- Job: carries and levels a heavy test table on a concrete floor, and lets a floor anchor pass through its middle.
- Neighbour above: a cast iron flange, 20 mm thick, with a through thread M30 × 1.5. The thread's axis is 40 mm from the flange's edge.
- Neighbour in the middle: an M16 anchor, whose 50 mm washer and nut clamp on the flange's top face. Nothing may stand above that face.
- The flange's underside can sit as low as 5 mm over the floor, and must rise from there by a few millimetres.
- It is adjusted from above, with the table already standing.
- Load: up to 3 kN of weight, plus 20 kN from the anchor.
- Dry laboratory floor. 60 a year.

The pad has to be turned from above through the same hole that the anchor uses. So it is a hollow screw: a 19.3 mm bore clears the M16 anchor, and a 19 mm hexagon broached through it takes a key.

The foot is 76 mm across, just inside the 40 mm to the flange's edge, and 5 mm thick, which is all the height there is at the lowest setting. Inside its chamfers the ring has π/4 × (75² − 20.3²) = 4,090 mm², so 23 kN press the concrete with 5.6 MPa while the flange lies on the foot. Once the flange is raised, only the neck presses on the foot, and an even 5.6 MPa would bend it there with 1.87 × 5.6 × 37.5² / 5² = 590 MPa, while C45 yields at about 305 MPa (1.87, and 0.81 below, are handbook factors for a ring plate held at its inner edge). So the rim gives, and about the middle 50 mm carry the load: π/4 × (50² − 20.3²) = 1,640 mm² at 14 MPa, which bend the foot with 0.81 × 14 × 25² / 5² = 280 MPa. Ordinary C20/25 concrete stands 20 MPa, so both hold.

The threaded neck ends 24 mm above the floor, 1 mm under the flange's top at the lowest setting, so the washer never rides on it. A relief 3 mm wide lets the thread run out and the foot close flat against the flange. Everything is round but the hexagon, so it is turned from C45 bar and then broached.

The model, in build123d:

```python
"""Levelling pad."""

import math
from typing import NamedTuple
from build123d import *

class Round(NamedTuple):
    """A turned outline from z = start: (diameter, z where it ends) outside and inside, and grooves (diameter, from, to)."""
    start: float
    outside: list
    inside: list = []
    grooves: list = []
    edge: float = 0.5


def polar(radius, angle):
    return radius * math.cos(math.radians(angle)), radius * math.sin(math.radians(angle))


def circle(count, d, first=0):
    return [polar(d / 2, first + 360 * k / count) for k in range(count)]


def hexagon(flats):
    return circle(6, flats / math.cos(math.pi / 6))


def stairs(start, steps):
    """(radius, z) corners of a stepped outline."""
    zs = [start, *(z for _, z in steps)]
    return [p for (d, z1), z0 in zip(steps, zs) for p in ((d / 2, z0), (d / 2, z1))]


def outline(shape):
    """The half section of a turned piece, anticlockwise, with its outer corners chamfered."""
    end, bored = shape.outside[-1][1], shape.inside or [(0, shape.outside[-1][1])]
    loop = stairs(shape.start, shape.outside) + stairs(shape.start, bored + [(0, end)] * (bored[-1][1] < end))[::-1]
    points = []
    for a, b, c in zip(loop[-1:] + loop, loop, loop[1:] + loop[:1]):
        back, ahead = Vector(a) - Vector(b), Vector(c) - Vector(b)
        if b[0] > 0 and ahead.cross(back).Z > 0:
            points += [tuple(Vector(b) + v.normalized() * shape.edge)[:2] for v in (back, ahead)]
        else:
            points.append(b)
    return points


def section(points, plane=Plane.XZ):
    """A sketch through corners (u, v) or (u, v, radius)."""
    with BuildSketch(plane) as sketch:
        with BuildLine():
            Polyline(*[p[:2] for p in points], close=True)
        make_face()
        for u, v, *radius in points:
            if radius:
                fillet(sketch.vertices().sort_by_distance((u, v, 0))[0], radius[0])
    return sketch.sketch


def turn(shape):
    """Adds a turned body to the piece being built."""
    revolve(section(outline(shape)), Axis.Z)
    for d, z0, z1 in shape.grooves:
        revolve(section([(d / 2, z0), (d, z0), (d, z1), (d / 2, z1)]), Axis.Z, mode=Mode.SUBTRACT)


SOLE_Z = 5
FLANGE_Z = 25
PAD_THREAD = 30
PAD_TOP = FLANGE_Z - 1
PAD_KEY = 19
PAD = Round(0, [(76, SOLE_Z), (PAD_THREAD, PAD_TOP)], [(PAD_KEY + 0.3, PAD_TOP)], [(27.5, SOLE_Z, SOLE_Z + 3)])

with BuildPart() as part:
    turn(PAD)
    extrude(section(hexagon(PAD_KEY), Plane.XY), PAD_TOP, mode=Mode.SUBTRACT)

result = part.part
```
